Inside a pool cleaner a rod runs from the rear panel to a short link at the front, and shows a sensor how far the panels have swung. Distances in mm, forward from the rear panel's pin or from the rod's centreline.

- Pin: 3 mm, in a fork 7 wide; it moves 4.5 each way lengthwise and up to 1.7 vertically.
- Shell wall at 37 to 40, window 10.2 × 16.6 high, centred 1 above and 0.5 toward the cleaner's middle. The whole rod enters through it; afterwards it must stay nearly shut, because of the pump's suction.
- Magnet Ø8 × 4 at 148.5, facing the middle, sealed against water. The drive's wall is 14 away, the sensor's face 18.5, at 157.5.
- Front link: a 3 thick tongue under the rod, its top 2.5 below the centreline; 3.5 × 13 screw from below at 226.5.
- Forces under 1 N, chlorinated water, 50,000 a year.

The window decides the section: whatever the rod carries must pass 10.2 × 16.6 mm. An ASA moulding with a bar 8 mm high and 4 mm thick does so with all its features in one piece.

The magnet sits in a 12 mm round boss that stands out 5.2 mm toward the sensor, with 1.2 mm of potting over it. That puts the magnet's face 14.5 mm short of the sensor's and still lets the boss through the window.

Four baffles, 1.3 mm thick at 4 mm pitch, fill the window. Since their 2.7 mm gaps are less than the 3 mm wall, one always stands in it. They clear it by 1.7 mm in height, for the pin's vertical motion.

At the front the underside is cut flat, 2.5 mm below the centreline, to lie on the tongue. An upright 7 mm boss, 11 mm tall, gives the screw 10 mm of thread. The eye is 6.4 mm wide with a 3.2 mm hole.

The model, in FreeCAD:

```python
"""Long rod. x counts forward from the magnet, so the rear panel's pin is at x = -148.5; z points toward the cleaner's middle."""

import math
import FreeCAD as App
import Part
from FreeCAD import Vector

DRAFT = 1
CORE_DRAFT = 0.6  # ribs, bosses and bores
PLAY = 0.2
GLUE = 0.15
SMALL_SCREW, SCREW, BIG_SCREW = 2.9, 3.5, 4.2  # ISO 7049 tapping screws
PILOT = {SMALL_SCREW: 2.3, SCREW: 2.8, BIG_SCREW: 3.4}
BOSS = {SMALL_SCREW: 6, SCREW: 7, BIG_SCREW: 8.4}
PIN_D = 3
MAGNET_D, MAGNET_H, POTTING = 8, 4, 1.2  # each magnet lies under epoxy
BOTH = (1, -1)
ROD_X = 148.5
ROD_T = 4
ROD_H = 8
ROD_JOINT_X = 78
WINDOW_W = 7
LAP = -2.5
MAGNET_FACE = 5.2
ROD_WINDOW, BAFFLES, BAFFLE_X, BAFFLE_PITCH = (5.1, 8.3), 4, 110, 4  # half sizes of the rods' windows, and the baffles that fill them


def taper(length, angle=DRAFT):
    return length * math.tan(math.radians(angle))


def mirrored(points):
    """A half outline and its image across the second axis."""
    return [*points, *((-p[0], *p[1:]) for p in reversed(points) if p[0])]


def prism(points, half):
    corners = [Vector(x, y, -half) for x, y in points]
    return Part.Face(Part.makePolygon(corners + corners[:1])).extrude(Vector(0, 0, 2 * half))


def pin(at, way, d, length):
    return Part.makeCylinder(d / 2, length, at, way)


def post(tip, way, d, length, draft=CORE_DRAFT):
    """A drafted round that is d across at its tip and grows toward its root."""
    return Part.makeCone(d / 2, d / 2 + taper(length, draft), length, tip, way)


def pilot(mouth, way, screw, depth):
    """The cored, drafted hole for a tapping screw."""
    return post(mouth + way * depth, way * -1, PILOT[screw] - 2 * taper(depth, CORE_DRAFT), depth)


def rib(points, plane, t, tip):
    """A rib of this outline, t thick at its tip and drafted along the plane's second axis."""
    sides = []
    for s in BOTH:
        corners = [plane.multVec(Vector(u, v, s * (t / 2 + taper(abs(v - tip), CORE_DRAFT)))) for u, v in points]
        sides.append(Part.makePolygon(corners + corners[:1]))
    return Part.makeLoft(sides, True, True)


def at_x(x):
    """The plane across the robot at x, with y and z as its axes."""
    return App.Placement(Vector(x, 0, 0), App.Rotation(Vector(1, 1, 1), 120))


def at_y(y):
    """The plane along the robot at y, with x and z as its axes."""
    return App.Placement(Vector(0, y, 0), App.Rotation(Vector(1, 0, 0), 90))


UP = Vector(0, 0, 1)
DOWN = Vector(0, 0, -1)
FAR = Vector(0, 1, 0)


def slot(x1, x2, r, z):
    """The outline of a slot whose ends are centred at x1 and x2."""
    a, b = Vector(x1, -r, z), Vector(x2, -r, z)
    c, d = Vector(x2, r, z), Vector(x1, r, z)
    return Part.Wire([
        Part.LineSegment(a, b).toShape(),
        Part.Arc(b, Vector(x2 + r, 0, z), c).toShape(),
        Part.LineSegment(c, d).toShape(),
        Part.Arc(d, Vector(x1 - r, 0, z), a).toShape(),
    ])


def rod_bar(eye, end):
    """A rod's bar and eye, drawn flat: x along it, y upward, z across the robot."""
    x1, x2 = min(eye, end), max(eye, end)
    middle_slot = slot(x1, x2, ROD_H / 2, 0)
    bar, other_half = [
        Part.makeLoft([middle_slot, slot(x1, x2, ROD_H / 2 - taper(ROD_T / 2), s * ROD_T / 2)], True, True)
        for s in BOTH
    ]
    hub = (WINDOW_W - 3 * PLAY) / 2
    bar = bar.multiFuse([other_half] + [post(Vector(eye, 0, s * hub), UP * -s, ROD_H - 1.6, hub, DRAFT) for s in BOTH])
    bar = bar.removeSplitter()
    for s in BOTH:
        bar = bar.cut(post(Vector(eye, 0, 0), UP * s, PIN_D + PLAY, hub))
    # baffles on a runner fill the shell's window over the whole stroke, so that the pump draws from the floor
    middle, reach, high = math.copysign(BAFFLE_X, eye), (BAFFLES - 1) * BAFFLE_PITCH / 2, ROD_WINDOW[1] - 1.7
    ribs = []
    for side in (ROD_WINDOW[0], 1 - ROD_WINDOW[0]):
        tip = side - math.copysign(0.2, side)
        baffle = [(1 + u, z) for u, z in mirrored([(high, 0), (high - 0.1, tip - math.copysign(1, side)), (high - 1.1, tip)])]
        ribs += [rib(baffle, at_x(middle - reach + k * BAFFLE_PITCH), 1.3, tip) for k in range(BAFFLES)]
        runner = [(middle + u, z) for u, z in mirrored([(reach + 5, 0), (reach + 1, side)])]
        ribs.append(rib(runner, at_y(1), 1.3, side))
    return bar.multiFuse(ribs).removeSplitter()


part = rod_bar(-ROD_X, ROD_JOINT_X - 5)
part = part.cut(prism([(ROD_JOINT_X - 8, LAP), (ROD_JOINT_X + 9, LAP), (ROD_JOINT_X + 9, -9), (ROD_JOINT_X - 12, -9)], ROD_T))
part = part.multiFuse([
    pin(Vector(ROD_JOINT_X, LAP, 0), FAR, BOSS[SCREW], 11),
    post(Vector(0, 0, MAGNET_FACE), DOWN, MAGNET_D + 4, MAGNET_FACE, DRAFT),
    post(Vector(0, 0, -ROD_T / 2), UP, MAGNET_D + 4.1, ROD_T / 2, DRAFT),
]).removeSplitter()
part = part.cut(pilot(Vector(ROD_JOINT_X, LAP, 0), FAR, SCREW, 12))
part = part.cut(post(Vector(0, 0, MAGNET_FACE - POTTING - MAGNET_H), UP, MAGNET_D + GLUE, MAGNET_H + POTTING, DRAFT))

result = part.removeSplitter()
Part.show(result)
```
